This is the lower half of a folding quadcopter arm. Sizes are in mm from the floor under the hinge: x toward the rotor, z up.
- Hinge: tube of 6.4 to 6.6, in a ring of 8.2 whose top, z 23.25, guides the arm.
- End stops: ribs 4.1 to 8.4 from the hinge, top z 22.95, facing 20.3° either side of -x at the swing's ends. They stand in the body's ear, whose floor is at z 21.2.
- Upper half: joint at z 27, 1.4 screws from below at (22.5,0) and (46.1,-6.1), a 3 mm pin at (14.3,0).
- Motor: 8.5 can at x 31.9, face down at z 18, pinion below.
- Rotor: 3 mm bush at x 40, shoulder z 17.1, over a gear of 13.9.
- Foot: screws at (40,±8.7), face z 13.5. Lamp wires with crimped contacts rise from it.
- Latch clip: 3.6 high, back at x 8 to 10.
- 15 N at the rotor, upward or against a stop.
- 200,000 a year, light.

Lightness and volume suggest a polypropylene moulding with 0.9 mm walls: a beam 15 mm wide that ends in a drum of 24 mm.

The gears decide the drum. A deck at z 18 carries the motor's socket and the bush's seat, joined by a rib, so one moulding holds their 8.1 mm centres. Crush ribs grip both, which spares a tight tolerance. Windows in the deck let air past the motor.

The lamp wires climb a duct of 3.4 x 2.4 mm between gear and drum wall, wide enough for their contacts.

At the hinge a lug reaches down to z 21.4 and meets the stop ribs. A push of 15 N at 40 mm puts about 103 N on 4.6 mm², or 22 MPa, which polypropylene bears briefly. The lug's inner face is hollowed to 4.35 mm radius to clear the ring.

Two ribs shut in the clip's back. A raised lip round the drum and the pin's socket carry shear, so the screws only clamp.

CAD program (CadQuery, mm):

```python
"""Lower arm CCW."""

import math
import cadquery as cq

WALL = 0.9
DRAFT = math.tan(math.radians(1))
PIN_DRAFT = math.tan(math.radians(0.6))
SEAM = 27  # height at which the arm halves meet
GRIP_L = 3
CRUSH, CRUSH_R, CRUSH_RIBS, SEAT_PLAY = 0.2, 0.45, 6, 0.1  # crush ribs stand CRUSH under the diameter that they grip, in a seat SEAT_PLAY over it
PILOT = 1.1
CLEAR_D = 1.6
PILOT_DEPTH = 3.6
TOWER_D, HEAD_ROOM, POST_D, SPIGOT, FLANGE = 4.9, 3.1, 3, 0.6, 1
SEAT_DEPTH = SPIGOT + FLANGE  # from a seam to the face under the screw's head
EAR_UNDER = 20.3
JOURNAL_D = 6.4
THRUST_D = 8.2
LUG_R = (4.35, 7.3)
LUG_ANGLE = 20
LUG_BOTTOM = 21.4
CLIP_L, CLIP_T, CLIP_H, CLIP_GAP = 8, (1.1, 2), 3.6, (3.8, 2.6)  # a leg's length; its thickness and its distance from the middle at nose and root
ARM_L, ARM_HALF, ARM_T, ARM_FLANK, ARM_CHAMFER = 40, 7.5, 7.5, 2.3, 2.2
KNUCKLE_R, KNUCKLE_EDGE, HEEL = 7.8, 0.6, 5
KNUCKLE_T, KNUCKLE_REACH = 1.2, 11  # the faces that bear on the hinge are thicker than the wall
DRUM_LIP, LIP_PLAY = 0.7, 0.1  # the step in the drum's seam
CLIP_Z = SEAM - ARM_T / 2 + KNUCKLE_T
BAND_R, DRUM_R, DRUM_BOTTOM = 12, 11.5, 13.5
BULGE_R, BULGE_BLEND = 5.45, 1.2  # the swelling round the motor, and its blend into the beam
BEAM_SCREW_X, DRUM_SCREW_AT = 22.5, (8.6, 45)  # the screw in the drum, by radius and angle, lies outside the gear
BEAM_PIN_X = 14.3
DECK, SOCKET_DEPTH, DECK_WINDOWS = 18, GRIP_L, (((3.6, 9.8), -72, 18), ((3.8, 9.8), 108, 138))  # each window by its radii and angles
DUCT_R, DUCT_HALF, DUCT_ANGLE, DUCT_WALL = (8.05, 10.45), 1.7, -128, 0.8  # the lamp's lead and its crimped contacts pass the gear in a duct
CONE_SCREW_R = 8.7
CONE_PAD = DRUM_BOTTOM
MODULE = 0.3
PINION_TEETH = 9
GEAR_TEETH = 45
CENTRES = MODULE * (PINION_TEETH + GEAR_TEETH) / 2
MOTOR_X = ARM_L - CENTRES
MOTOR_D = 8.5
BUSH_D = 3
BUSH_GRIP = 1.5


def polar(r, degrees, x=0, y=0):
    return x + r * math.cos(math.radians(degrees)), y + r * math.sin(math.radians(degrees))


def shrunk(points, d):
    """The polygon with every side moved inward by d."""
    sides = list(zip(points, [*points[1:], points[0]]))
    turn = math.copysign(1, sum(a[0] * b[1] - b[0] * a[1] for a, b in sides))
    normals = [cq.Vector(a[1] - b[1], b[0] - a[0], 0).normalized() * turn for a, b in sides]
    moves = [(m + n) * (d / (1 + m.dot(n))) for m, n in zip([normals[-1], *normals], normals)]
    return [(p[0] + move.x, p[1] + move.y) for p, move in zip(points, moves)]


def rectangle(x0, x1, y0, y1):
    return [(x0, y0), (x1, y0), (x1, y1), (x0, y1)]


def sector(radii, a0, a1, x=0, y=0):
    return [polar(radii[0], a0, x, y), polar(radii[1], a0, x, y), polar(radii[1], (a0 + a1) / 2, x, y), polar(radii[1], a1, x, y), polar(radii[0], a1, x, y)]


def group(*solids):
    """Several solids on one stack, to be joined or cut in one go."""
    return cq.Workplane().newObject(solids)


def tiers(points, *levels):
    """A solid through a polygon at several (height, inset)."""
    wires = [cq.Wire.makePolygon([cq.Vector(x, y, z) for x, y in shrunk(points, d)], close=True) for z, d in levels]
    return cq.Solid.makeLoft(wires, True)


def rib(points, root, tip, draft=PIN_DRAFT):
    """A drafted prism that has its size at the tip. Cut away, it is a pocket whose floor is the tip."""
    return tiers(points, (root, -draft * abs(tip - root)), (tip, 0))


def turned(profile, x=0, y=0):
    """A round solid about an upright axis through (radius, height) points."""
    points = [(0, profile[0][1]), *profile, (0, profile[-1][1])]
    return cq.Workplane("XZ", origin=(x, y, 0)).polyline(points).close().revolve(360, (0, 0, 0), (0, 1, 0)).solids().val()


def peg(x, y, root, tip, d, draft=PIN_DRAFT):
    """A drafted pin of diameter d at its tip. Cut away, it is a cored hole whose floor is the tip."""
    return turned([(d / 2 + draft * abs(tip - root), root), (d / 2, tip)], x, y)


def bore(x, y, mouth, floor, d, lead=0.3):
    """A seat without draft, with a lead-in at its mouth."""
    way = math.copysign(1, floor - mouth)
    return turned([(d / 2 + lead * 0.7, mouth), (d / 2, mouth + way * lead), (d / 2, floor)], x, y)


def ribbed_bore(x, y, mouth, floor, d, crush=CRUSH, ribs=CRUSH_RIBS):
    """A seat whose crush ribs grip a round part of diameter d. The ribs begin with a ramp behind the mouth."""
    way, ring = math.copysign(1, floor - mouth), (d - crush) / 2 + CRUSH_R
    profile = [(CRUSH_R - (crush + SEAT_PLAY) / 2 - 0.05, mouth), (CRUSH_R, mouth + way * 0.3), (CRUSH_R, floor + way)]
    return peg(x, y, mouth, floor, d + SEAT_PLAY, DRAFT).cut(*(turned(profile, *polar(ring, 360 * (k + 0.5) / ribs, x, y)) for k in range(ribs)))


def pilot(x, y, mouth, way, d=PILOT, depth=PILOT_DEPTH):
    return bore(x, y, mouth, mouth + way * depth, d, 0.25)


def tower_holes(x, y, seam):
    """The spigot's socket at the seam, and the screw's hole under it."""
    return [peg(x, y, seam + 1, seam - SPIGOT, POST_D + 0.15), peg(x, y, seam, seam - SEAT_DEPTH - 0.1, CLEAR_D, 0)]


def counterbores(places, outside, seam):
    return [peg(x, y, outside, seam - SEAT_DEPTH, HEAD_ROOM) for x, y in places]


def mirrored(solids):
    """Each solid and its image on the other side of the body."""
    return [*solids, *(s.mirror("XZ") for s in solids)]


ARM_SCREWS = [(BEAM_SCREW_X, 0), polar(*DRUM_SCREW_AT, ARM_L)]


def in_drum(angle, solid):
    """Turns a feature that is drawn along +x from the rotor's axis to its place in the drum."""
    return solid.rotate(cq.Vector(0, 0, 0), cq.Vector(0, 0, 1), angle).translate(cq.Vector(ARM_L, 0, 0))


def beam(wall=0):
    """Half of the arm's eight-sided beam, or the room inside a wall."""
    def section(y, z):
        heel = -HEEL + wall + z * DRAFT
        plan = [(heel, -y), (ARM_L - 6, -y), (ARM_L - 6, y), (0, y), (0, 0), (heel, 0)]
        return cq.Wire.makePolygon([cq.Vector(x, v, SEAM - z) for x, v in plan], close=True)
    half = ARM_HALF - wall
    return cq.Solid.makeLoft([section(half, -1 if wall else 0), section(half - 0.05, ARM_FLANK - wall * 0.55), section(half - ARM_CHAMFER + wall * 0.7, ARM_T / 2 - wall)], True)


def drum_radius(z, wall=0):
    return DRUM_R - wall - DRAFT * (abs(z - SEAM) - ARM_T / 2)


def bulge(end, wall=0):
    """The swelling of the drum round the motor, or the room inside it."""
    r, face = BULGE_R - wall, SEAM - (ARM_T / 2 - 1.2)
    return turned([(r, face), (r - DRAFT * (face - end), end)], MOTOR_X)


def arm_rooms():
    """The rooms that open toward the seam."""
    face = SEAM - (ARM_T / 2 - WALL)
    knuckle = turned([(KNUCKLE_R - WALL, SEAM + 1), (KNUCKLE_R - WALL - 0.06, face + 0.3), (KNUCKLE_R - WALL - 0.35, face)])
    drum = turned([(BAND_R - WALL, SEAM + 1), (BAND_R - WALL - 0.06, face), (drum_radius(face, WALL), face), (drum_radius(DECK, WALL), DECK)], ARM_L)
    return [knuckle, beam(WALL), drum, bulge(DECK, WALL)]


def arm_outside():
    face, end = SEAM - ARM_T / 2, DRUM_BOTTOM
    knuckle = turned([(KNUCKLE_R, SEAM), (KNUCKLE_R - 0.05, face + KNUCKLE_EDGE), (KNUCKLE_R - KNUCKLE_EDGE, face)])
    drum = turned([(BAND_R, SEAM), (BAND_R - 0.07, face), (DRUM_R, face), (drum_radius(end), end)], ARM_L)
    flat = ARM_HALF - ARM_CHAMFER - 0.1
    blend = turned([(BULGE_R + BULGE_BLEND + 0.2, face + 0.2), (BULGE_R - 0.3, face - (BULGE_BLEND + 0.3))], MOTOR_X).intersect(rib(rectangle(0, MOTOR_X, -flat, flat), SEAM, end))
    return [knuckle, beam(), drum, bulge(end), blend]


def drum_lip():
    """All within the step in the drum's seam: the lower half's lip stands inside the upper half's, and carries the shear between them."""
    return peg(ARM_L, 0, SEAM - 0.2, SEAM + DRUM_LIP, 2 * BAND_R - WALL - LIP_PLAY)


def beam_gusset():
    """It ties the screw's post to the swelling."""
    return rib(rectangle(BEAM_SCREW_X, MOTOR_X - BULGE_R + WALL - 0.1, -WALL / 2, WALL / 2), SEAM - (ARM_T / 2 - 0.6), SEAM - 0.4)


def knuckle_pad():
    root, face, y = SEAM - (ARM_T / 2 - 0.6), SEAM - (ARM_T / 2 - KNUCKLE_T), ARM_HALF - ARM_CHAMFER + 0.6
    plan = [(0.6 - HEEL, -y), (KNUCKLE_REACH, -y), (KNUCKLE_REACH, y), (0, y), (0, -0.6), (0.6 - HEEL, -0.6)]
    return [peg(0, 0, root, face, 2 * KNUCKLE_R - 1.4, 0), rib(plan, root, face, 0)]


def bush_seat(top):
    """It is cored from above, right through its boss, by the steel that forms the motor's socket, so that the gears' centres hold."""
    return ribbed_bore(ARM_L, 0, top, top - BUSH_GRIP, BUSH_D)


def duct(wall, root, tip):
    return in_drum(DUCT_ANGLE, rib(rectangle(DUCT_R[0] - wall, DUCT_R[1] + wall, -DUCT_HALF - wall, DUCT_HALF + wall), root, tip))


def lower_arm_recesses():
    """What is sunk into the lower half from below: the room of the gears, and the screws' holes."""
    under, r = DECK - WALL, drum_radius(DRUM_BOTTOM, WALL)
    room = (
        cq.Workplane()
        .union(group(
            turned([(r + 0.03, DRUM_BOTTOM - 1), (r - 0.03, under)], ARM_L),
            peg(MOTOR_X, 0, DRUM_BOTTOM - 1, under, MOTOR_D + 0.2, DRAFT),
        ))
        .cut(group(*cone_posts(under + 0.1, CONE_PAD), duct(DUCT_WALL, under + 0.1, CONE_PAD + 0.3)))
    )
    pilots = [pilot(ARM_L, s * CONE_SCREW_R, CONE_PAD, 1) for s in (-1, 1)]
    return [*room.vals(), *pilots, *counterbores(ARM_SCREWS, DRUM_BOTTOM, SEAM)]


def cone_posts(root, tip):
    return mirrored([peg(ARM_L, CONE_SCREW_R, root, tip, POST_D), rib(rectangle(ARM_L - POST_D / 2 + 0.05, ARM_L + POST_D / 2 - 0.05, CONE_SCREW_R, DRUM_R - 0.7), root, tip)])


def make_lower_arm_cw():
    floor, socket, boss = SEAM - ARM_T / 2 + WALL, DECK + SOCKET_DEPTH, DECK - WALL + BUSH_GRIP
    arm = cq.Workplane().union(group(*arm_outside(), drum_lip()))
    arm = arm.cut(group(*arm_rooms()))
    arm = arm.union(group(*knuckle_pad(), beam_gusset()))
    arm = arm.union(group(peg(MOTOR_X, 0, DECK - 0.3, socket, MOTOR_D + 2 * WALL), peg(ARM_L, 0, DECK - 0.3, boss, BUSH_D + 2 * WALL + 0.1)))
    arm = arm.union(group(rib(rectangle(MOTOR_X, ARM_L, -1.5, 1.5), DECK - 0.3, boss)))
    arm = arm.union(group(*(peg(x, y, (DECK if x > ARM_L else floor) - 0.3, SEAM, TOWER_D) for x, y in (*ARM_SCREWS, (BEAM_PIN_X, 0)))))
    # the clip's back lies between a rib, which its legs straddle, and the gusset of the pin's socket
    key = CLIP_GAP[1] - 0.1
    arm = arm.union(group(*(
        rib(rectangle(*sides), floor - 0.3, CLIP_Z + CLIP_H - 1.4, 0)
        for sides in ((CLIP_L - 0.1 - WALL, CLIP_L - 0.1, -key, key), (CLIP_L + CLIP_T[1] + 0.15, BEAM_PIN_X, -WALL / 2, WALL / 2))
    )))
    # the stop lug, whose hollow inner face runs clear of the ear's thrust boss
    lug = rib(sector((THRUST_D / 2, LUG_R[1]), 180 - LUG_ANGLE, 180 + LUG_ANGLE), floor - 0.3, LUG_BOTTOM, 0)
    arm = arm.union(group(lug.cut(peg(0, 0, SEAM, EAR_UNDER, 2 * LUG_R[0], 0))))
    arm = arm.cut(group(ribbed_bore(MOTOR_X, 0, socket, DECK, MOTOR_D), peg(MOTOR_X, 0, SEAM, DRUM_BOTTOM, 4, 0), duct(0, DECK + 0.1, DRUM_BOTTOM)))
    arm = arm.cut(group(*lower_arm_recesses(), *(rib(sector(*window, ARM_L), DECK + 0.5, DECK - 1.5, 0) for window in DECK_WINDOWS)))
    arm = arm.cut(group(bush_seat(boss), bore(0, 0, SEAM - ARM_T / 2, SEAM, JOURNAL_D + 0.35)))
    return arm.cut(group(*(hole for x, y in ARM_SCREWS for hole in tower_holes(x, y, SEAM)), peg(BEAM_PIN_X, 0, SEAM, floor, POST_D)))


def make_lower_arm_ccw():
    return make_lower_arm_cw().mirror("XZ")


result = make_lower_arm_ccw()
```
